A driverless stacker carries its 150 kg battery on a floor between two steel bulkheads, which stand 375 mm apart; the side plates' inner faces lie 455 mm either side of the centreline. The battery slides in from one side on two plastic runners, 80 mm wide and 880 long, whose outer edges lie 36 and 359 mm behind the front bulkhead. Their holes for M6 are 76 and 319 mm behind it, on the centreline and 360 either side. The battery's own feet take M10 at 95 and 300 mm behind the bulkhead, 420 mm from the centreline on the loading side. Hoses pass 43 mm below the floor's top face, and no hand reaches there once the truck is built. We need 200 a year.

The floor has to hold 150 kg and give eight screws a thread without nuts, since nobody can reach underneath. A flat plate of S235, cut by laser and drilled in a jig, does both. It is 375 mm long to meet both bulkheads, where it is welded.

Strength doesn't set the thickness. Each runner brings 736 N at most about 80 mm from a bulkhead, and over 880 mm of 10 mm plate that is only 4 MPa. The threads set it: 10 mm gives M10 a full diameter of engagement. It also leaves 33 mm above the hoses.

The plate is 900 mm wide. It reaches the far side plate and stops 10 mm short of the one on the loading side. All eight holes are tapped right through.

CAD program (FreeCAD, mm):

```python
"""Battery tray.

The plate's x runs rearward from a point 465 mm ahead of the front bulkhead's rear face, so the plate starts at x = 465.
y = 0 is the centreline, with the loading side at -y, and z = 0 is the plate's underside.
"""

import FreeCAD as App
import Part
from FreeCAD import Vector

SIDE_Y, SIDE_T = 475, 20  # outer face and thickness of the side plates
BAY_Y = SIDE_Y - SIDE_T
FRONT_X, FRONT_T = 450, 15  # front bulkhead
REAR_X = 840
SHELF_T = 10
RUNNER = (80, 25)
RUNNER_T = 8
RUNNER_PLAY = 1
BATTERY, BATTERY_FEET = ((510, 815), (-400, 440), 560), (560, 765)
SIDES = (-1, 1)


def tapped(d, spots, through):
    """Their threads: through a plate of that thickness."""
    return [Part.makeCylinder(d / 2, through + 2, Vector(x, y, -1)) for x, y in spots]


RUNNERS_X = [x + s * (RUNNER_T + RUNNER_PLAY - RUNNER[0] / 2) for s, x in zip(SIDES, BATTERY[0])]
BATTERY_SCREWS = (10, [(x, BATTERY[1][0] - 20) for x in BATTERY_FEET])
RUNNER_SCREWS = (6, [(x, y) for x in RUNNERS_X for y in (-360, 0, 360)])

x0, y0 = FRONT_X + FRONT_T, -BAY_Y + 10
plate = Part.makeBox(REAR_X - x0, BAY_Y - y0, SHELF_T, Vector(x0, y0, 0))
plate = plate.cut(tapped(*BATTERY_SCREWS, SHELF_T) + tapped(*RUNNER_SCREWS, SHELF_T))

result = plate
Part.show(result)
```
